A toy robot's electronics need a rear cover that only a screwdriver opens and that also carries a flagpole. In mm: robot's middle x = 0, rearward +y, floor z = 0.

- Seam with the case: y 28.8, corners (x, z) (−11.6, 40.2), (11.6, 40.2), (11.6, 83), (4.8, 83), (4.8, 74.2), (−11.6, 74.2).
- The circuit board's rear face is y 28.35, with parts up to y 31.85. It must be clamped at x ±8.2, z 50.1, where 1.4 × 6 screws enter the case from y 27.55.
- Access: switch knob 2 × 1.5, sliding 2 sideways, centred x 0, z 50.1; charge light x 7.4, z 43.4; socket 8.4 wide at x −3.6, floor, y 28.05 to 31.35; lamp neck 4.4 × 4.8 at x 8.2, top, on the seam.
- Pole: axis x −15.5, y 28.8; foot at z 60.5, 3.15 across, widening 1:20. Leave it 2 to sink.
- 2.5 N rearward on the pole at z 95.
- 200,000 a year.

Two screws do everything here. Each passes through a boss that presses on the board, so closing the lid clamps the board too. The heads sit in wells 1 mm behind the board, which lets a 6 mm screw bite well into the case.

The wall is 1.05 mm of moulded ABS and clears the tallest part by 0.3 mm. The switch slot is 5 × 2.5 mm, which gives the knob 0.5 mm all round at both ends of its travel.

The pole stands outside the box, so its socket hangs on a web 2.4 mm thick and 8.1 mm high. The socket is 5.7 mm across and grips 5 mm of the taper, 0.04 mm under the pole's size, with 2 mm spare below for wear. A pin slide forms it. A pull of 2.5 N at the tip twists the web to about 7 MPa. It also pries at the lid: 2.5 × 54.8 / 9.9 = 14 N, shared by the two screws.

CAD program (build123d, mm):

```python
"""Backpack lid."""

import math
from build123d import *

WALL = 1.1
DRAFT, LEAST_DRAFT = math.tan(math.radians(1)), math.tan(math.radians(0.6))
SCREW_HOLE = 1.6
COUNTERBORE = 3.0
BOSS = 3.2
PACK_Y, PACK_SPLIT, PACK_WALL = (20.2, 33.2), 28.8, 1.05
PACK = [(-11.6, 40.2), (11.6, 40.2), (11.6, 83), (4.8, 83), (4.8, 74.2), (-11.6, 74.2)]
CAP_NECK = (2.2, 2.4)
POLE_LUG = (-14.3, 53.8)
POLE_X = -15.5
POLE_D = 3.5
POLE_FOOT, POLE_SEAT, POLE_SOCKET, POLE_WEB = 60.5, 5, 5.7, 2.4
POLE_TAPER, POLE_CONE, POLE_SPARE, POLE_GRIP = 1 / 20, 7, 2, 0.04  # the foot wedges in its socket, with room to sink 2 deeper
LID_SCREW = (8.2, 50.1)
CELL = (17.5, 5.2, 12.5)
TAPE_T = 0.3
SWELL = 0.8
BOARD_T = 0.8
BOARD_Z = (41.4, 72.7)
SWITCH_AT = (0, 50.1)
SWITCH_LEVER = (2, 1.5, 3)
SWITCH_TRAVEL = 2
USB_X, USB_WINDOW = -3.6, (8.4, 3.3)  # opening in the backpack's floor for a USB Micro-B socket
CHARGE_LED, CHARGE_LED_HOLE = (7.4, 43.4), 1.2


def inset(outline, by):
    """The polygon with every edge moved inward: one distance, or one for each edge."""
    edges = list(zip(outline, outline[1:] + outline[:1]))
    turn = math.copysign(1, sum(a[0] * b[1] - b[0] * a[1] for a, b in edges))
    lines = []
    for (a, b), d in zip(edges, by if isinstance(by, list) else [by] * len(edges)):
        nx, ny = turn * (a[1] - b[1]) / math.dist(a, b), turn * (b[0] - a[0]) / math.dist(a, b)
        lines.append((nx, ny, nx * a[0] + ny * a[1] + d))
    return [((c * e - b * f) / (a * e - b * d), (a * f - c * d) / (a * e - b * d)) for (a, b, c), (d, e, f) in zip(lines[-1:] + lines, lines)]


def at_y(y, outline):
    return [(a, y, b) for a, b in outline]


def facets(*rings):
    """A ruled loft through rings of corners; facets that are flat stay true planes."""
    def skin(p):
        p = [Vector(v) for v in p]
        normal = (p[1] - p[0]).cross(p[2] - p[0]).normalized()
        if all(abs(normal.dot(v - p[0])) < 1e-7 for v in p):
            return [Face(Wire.make_polygon(p))]
        if len(p) == 4:
            return [Face.make_surface_from_curves(Edge.make_line(p[0], p[1]), Edge.make_line(p[3], p[2]))]
        return skin([p[0], p[1], p[2], p[-1]]) + skin(p[2:])
    sides = [f for a, b in zip(rings, rings[1:]) for k in range(len(a)) for f in skin([a[k - 1], a[k], b[k], b[k - 1]])]
    return Solid(Shell(skin(rings[0]) + sides + skin(rings[-1])))


def drafted(at, outline, *tiers):
    """An outline drawn out along an axis through tiers of (position, inset)."""
    return facets(*(at(h, inset(outline, d)) for h, d in tiers))


def slab(x0, x1, y0, y1, z0, z1):
    return Solid.make_box(abs(x1 - x0), abs(y1 - y0), abs(z1 - z0), Plane((min(x0, x1), min(y0, y1), min(z0, z1))))


def rod(start, end, d, draft=0.0):
    """A round pin or boss, d across at its start and growing by its draft toward its end."""
    way = Vector(end) - Vector(start)
    seat = Plane(origin=start, z_dir=way)
    return Solid.make_cone(d / 2, d / 2 + draft * way.length, way.length, seat) if draft else Solid.make_cylinder(d / 2, way.length, seat)


PACK_FLOOR = PACK_Y[0] + PACK_WALL
BOARD_Y = PACK_FLOOR + TAPE_T + CELL[1] + SWELL
BOARD_FACE = BOARD_Y + BOARD_T
LID_SEAT = BOARD_FACE + 1.0
TOWER_X = (PACK[2][0] + PACK[3][0]) / 2


def pack_half(way, less=0.0):
    """The case (-1) or the lid (1), less a wall."""
    end, bevel = PACK_Y[way > 0] - way * less, (1.2 if way < 0 else 0.7) - less * 0.45
    return drafted(at_y, PACK, (PACK_SPLIT - way * less, less), (end - way * bevel, less + 0.1), (end, less + 0.1 + bevel))


def pack_seats():
    """Openings on the seam for the light cap and the charge socket"""
    (w, deep), (wide, high) = CAP_NECK, USB_WINDOW
    return [slab(TOWER_X - w - 0.05, TOWER_X + w + 0.05, PACK_SPLIT - deep - 0.05, PACK_SPLIT + deep + 0.05, PACK[2][1] - PACK_WALL - 0.3, 90),
            slab(USB_X - wide / 2, USB_X + wide / 2, BOARD_FACE - 0.3, BOARD_FACE - 0.3 + high, 30, BOARD_Z[0])]


def pole_bore(top):
    return rod((POLE_X, PACK_SPLIT, POLE_FOOT - POLE_SPARE), (POLE_X, PACK_SPLIT, top), POLE_D - POLE_TAPER * (POLE_CONE + POLE_SPARE) - POLE_GRIP, POLE_TAPER / 2)


with BuildPart() as lid:
    add(pack_half(1))
    low, high = POLE_FOOT - POLE_SPARE - WALL, POLE_FOOT + POLE_SEAT
    add(rod((POLE_X, PACK_SPLIT, low), (POLE_X, PACK_SPLIT, high), POLE_SOCKET))
    add(slab(POLE_X, -11, PACK_SPLIT, PACK_SPLIT + POLE_WEB, low, high))
    add(slab(POLE_LUG[0], -11, PACK_SPLIT, PACK_SPLIT + POLE_WEB / 2, POLE_LUG[1], low))
    with BuildPart(mode=Mode.SUBTRACT):
        add(pack_half(1, PACK_WALL))
        for way in (-1, 1):
            add(rod((way * LID_SCREW[0], BOARD_FACE, LID_SCREW[1]), (way * LID_SCREW[0], PACK_Y[1], LID_SCREW[1]), COUNTERBORE + 1.9, DRAFT), mode=Mode.SUBTRACT)
    for way in (-1, 1):
        x, z = way * LID_SCREW[0], LID_SCREW[1]
        add(rod((x, BOARD_FACE, z), (x, PACK_SPLIT, z), BOSS, DRAFT))  # clamps the board on the case's post
        add([rod((x, LID_SEAT, z), (x, PACK_Y[1], z), COUNTERBORE - 0.1, LEAST_DRAFT), rod((x, BOARD_Y, z), (x, PACK_Y[1], z), SCREW_HOLE)], mode=Mode.SUBTRACT)
    with BuildSketch(Plane.XZ.offset(-PACK_Y[1])):
        with Locations(SWITCH_AT):
            Rectangle(SWITCH_LEVER[0] + SWITCH_TRAVEL + 1, SWITCH_LEVER[1] + 1)
        with Locations(CHARGE_LED):
            Circle(CHARGE_LED_HOLE / 2)
    extrude(amount=PACK_WALL + 0.05, mode=Mode.SUBTRACT)
    add([pole_bore(POLE_FOOT + POLE_SEAT), *pack_seats()], mode=Mode.SUBTRACT)

result = lid.part
```
